A hand-lifted table is locked by two rams that push outward against fixed strips. I need the piece that guides them.

Datum: the front face of the lift plate it sits on, the centre line, and the rams' common axis, 4 mm in front of that face. The rams are anodised aluminium, 8 x 8 mm. With the brake on, their inner ends stand at x = ±20, and each can move 1.1 mm inward. Between them sits one coil spring, 7.6 mm outside and 40 mm long, pushing with 46 N. It must not buckle or fall out.

The rams grip at x = ±73, where each carries up to 28 N vertically. Rollers of 6 mm on the rams, at x = ±56.2, must stay free.

The lift plate is 92 mm wide here. You have 16 mm in front of it, screw heads included, and 15 mm above and below the axis. There will be no lubrication. Yearly need: 400.

Acetal slides dry on anodised aluminium, so the guide is one block of it, 100 x 24 x 11 mm, with no separate bushes. At 400 a year it is milled, with groove, outline and holes in one set-up.

The groove is open at the back and the lift plate shuts it. That makes it easy to cut, and the spring and rams are simply laid in. It measures 8.08 x 8.1 mm, so the rams have 0.08 and 0.1 mm of play. The same groove keeps the spring straight.

Each ram is guided over 30 mm, from x = 20 to 50. The vertical 28 N at x = 73 then gives 28 × 53 / 30 = 49 N at the groove's mouth, which is light for acetal.

Four M3 screws at x = ±38, 8 mm above and below the axis, leave a 2.3 mm web to the groove. The front wall is 2.9 mm.

The part in build123d (millimetres):

```python
"""Brake guide. The lift plate shuts its groove, in which one spring drives the two rams apart.

x = 0 is the centre line, y points to the back and z up. The lift plate's front face is at y = 26,
the rams' axis at y = 22 and z = 69.6.
"""

from build123d import *

FRONT = (0, -1, 0)
UP = (0, 0, 1)
SIDES = (-1, 1)
CUT = Mode.SUBTRACT
CLEARANCE = {3: 3.4, 4: 4.5, 5: 5.5}
COUNTERBORE = {3: 6.5, 4: 8}
PLATE_T = 10
SPINE_Y = 52
GUIDE_H = 16
CARRIAGE_Y = SPINE_Y - GUIDE_H
RAM = 8
RAM_Z = 69.6


def four(place, x, y):
    return [place * Pos(a * x, b * y) for a in SIDES for b in SIDES]


def upright(x, y, z):
    """A place on a wall that faces forward, its x axis pointing up."""
    return Plane((x, y, z), x_dir=UP, z_dir=FRONT).location


GUIDE_SCREWS = four(upright(0, CARRIAGE_Y - PLATE_T, RAM_Z), 8, 38)


def block(x, y, z, r=0, mode=Mode.ADD, taper=0):
    """A block between limits (one number: to both sides), its upright edges rounded."""
    (x0, x1), (y0, y1), (z0, z1) = (sorted(v) if isinstance(v, tuple) else (-v, v) for v in (x, y, z))
    with BuildSketch(Plane.XY.offset(z0)) as plan:
        with Locations(((x0 + x1) / 2, (y0 + y1) / 2)):
            RectangleRounded(x1 - x0, y1 - y0, r) if r else Rectangle(x1 - x0, y1 - y0)
    extrude(plan.sketch, z1 - z0, taper=taper, mode=mode)


def rod(d, low, high, places=(Pos(),), mode=Mode.ADD):
    with Locations(*[p * Pos(0, 0, (low + high) / 2) for p in places]):
        Cylinder(d / 2, high - low, mode=mode)


def drill(places, d, low, high):
    rod(d, low, high, places, CUT)


def clear(places, d, grip, through=0):
    """Clearance holes, counterbored from the grip to the outer face."""
    drill(places, CLEARANCE[d], 0, grip)
    if through:
        drill(places, COUNTERBORE[d], grip, through)


back = CARRIAGE_Y - PLATE_T
with BuildPart() as guide:
    block(50, (back - 11, back), (RAM_Z - 12, RAM_Z + 12))
    block(50, (back - RAM - 0.1, back), (RAM_Z - RAM / 2 - 0.04, RAM_Z + RAM / 2 + 0.04), mode=CUT)
    clear(GUIDE_SCREWS, 3, 11)

result = guide.part
```
